A crank swings the arm of an animatronic figure through a short push rod. The rod has a bought rod end at each end; this part is what joins the two.

- The centres of the two eyes must be 135 mm apart, and adjustable by a few millimetres at assembly, since this distance sets where the arm's stroke lies.
- Each rod end has an internal M10 thread, 20 mm deep. Its end face is 43 mm from the centre of the eye.
- A thin M10 nut, 5 mm thick, locks each rod end.
- The force alternates. It reaches 970 N in both directions if the gearbox is loaded to its limit: 34 N m on a 35 mm crank.
- It works under a foam skin, in damp air.

Each figure has two arms, so 24 are needed a year.

Between the faces of the two rod ends there are 135 − 2 × 43 = 49 mm. I let the rod enter each of them by 16 mm, which makes it 81 mm long. Sixteen millimetres is 1.6 diameters of thread, and the remaining 4 mm at the bottom of each hole leaves room to shorten the link.

The rod ends fix the diameter at 10 mm. The thread's stress area of 58 mm² carries 970 N at 17 MPa, and so short a rod won't buckle. Mild steel S235 is therefore enough.

It is plain round bar, cut to length and threaded from both ends far enough for the lock nuts. I leave out spanner flats: the rod can be held by its lock nuts. Zinc plating keeps the threads free in damp air, where paint would clog them.

The part in OpenSCAD (millimetres):

```openscad
// Shoulder rod.

$fn = 96;

eye = 10;
rod = 135;

// ISO 12240-4, series K
reach = 43;
depth = 20;

// From a pin's centre to the end of the rod.
rod_inset = reach - depth + 4;

cylinder(d = eye, h = rod - 2 * rod_inset);
```
